Under each hip servo of a 2.9 kg walking robot, the leg's lower bearing and the robot's resting foot share one place. One part should do both jobs. Measure downward from the servo's rear boss.
- The boss has an M3 thread, 7 mm deep, on the swing axis.
- A plastic fork cheek, 4 mm thick with a Ø8 hole that flares to Ø9 over its lowest 0.5 mm, starts 0.3 mm below the boss and turns ±90° round this part. It must not drop off.
- A hard landing pushes the cheek sideways with 93 N.
- With power off, the robot sits on six of these, perhaps on one first. The body's plugs and leads hang down to 13 mm and must stay off the floor.
- Leads pass 12 mm from the axis.
- It runs dry, on laboratory floors.
- 18 a year.

A dry bearing that also lands on floors suits acetal: it slides on plastic without grease and does not scratch. The part is round and 18 are needed, so it is turned from bar.

The journal is Ø7.7 × 4.7 mm. In the Ø8 hole it has 0.3 mm of play, and beside the 4 mm cheek 0.7 mm endways, so tightening the screw never pinches the fork. The 93 N bears on the 3.5 mm of plain hole above the flare, and gives 93 / (7.7 × 3.5) = 3.5 MPa.

The head is Ø12 × 11 mm. It keeps the cheek on, and its end stands 15.7 mm below the boss, 2.7 mm lower than the leads. A 1 mm chamfer helps it slide over floor joints. If all 29 N lands on one, its end face of 45 mm² sees 0.6 MPa.

A Ø6.5 counterbore, 10 mm deep, sinks the screw's head well above the floor. It leaves 5.7 mm to clamp, so an M3 × 10 engages 4.3 mm of thread. The screw needs a dry locking patch, because acetal creeps and the turning fork drags at the bush.

CAD program (FreeCAD, mm):

```python
"""Pivot bush, drawn head up: z = 0 lies on the servo's boss, and +z points down to the floor."""

import FreeCAD as App
import Part
from FreeCAD import Vector

CAP_BORE = 3.2
LEAD_IN = 0.3
BUSH_D, BUSH_L = 7.7, 4.7  # the fork's lower cheek runs on it
SKID_D, SKID_L, SKID_BORE, SKID_FLOOR, SKID_EDGE = 12, 11, 6.5, 1, 1  # the bush's head: the body sits down on these six, clear of plugs and leads

bush = Part.makeCylinder(BUSH_D / 2, BUSH_L)
bush = bush.makeChamfer(LEAD_IN, [e for e in bush.Edges if abs(e.CenterOfMass.z) < 1e-3])

head = Part.makeCylinder(SKID_D / 2, SKID_L, Vector(0, 0, BUSH_L))
head = head.makeChamfer(SKID_EDGE, [e for e in head.Edges if abs(e.CenterOfMass.z - BUSH_L - SKID_L) < 1e-3])
bush = bush.fuse(head).removeSplitter()

bore = Part.makeCylinder(CAP_BORE / 2, BUSH_L + SKID_L + 2, Vector(0, 0, -1))
counterbore = Part.makeCylinder(SKID_BORE / 2, SKID_L - SKID_FLOOR + 1, Vector(0, 0, BUSH_L + SKID_FLOOR))
bush = bush.cut(bore).cut(counterbore)

result = bush
Part.show(result)
```
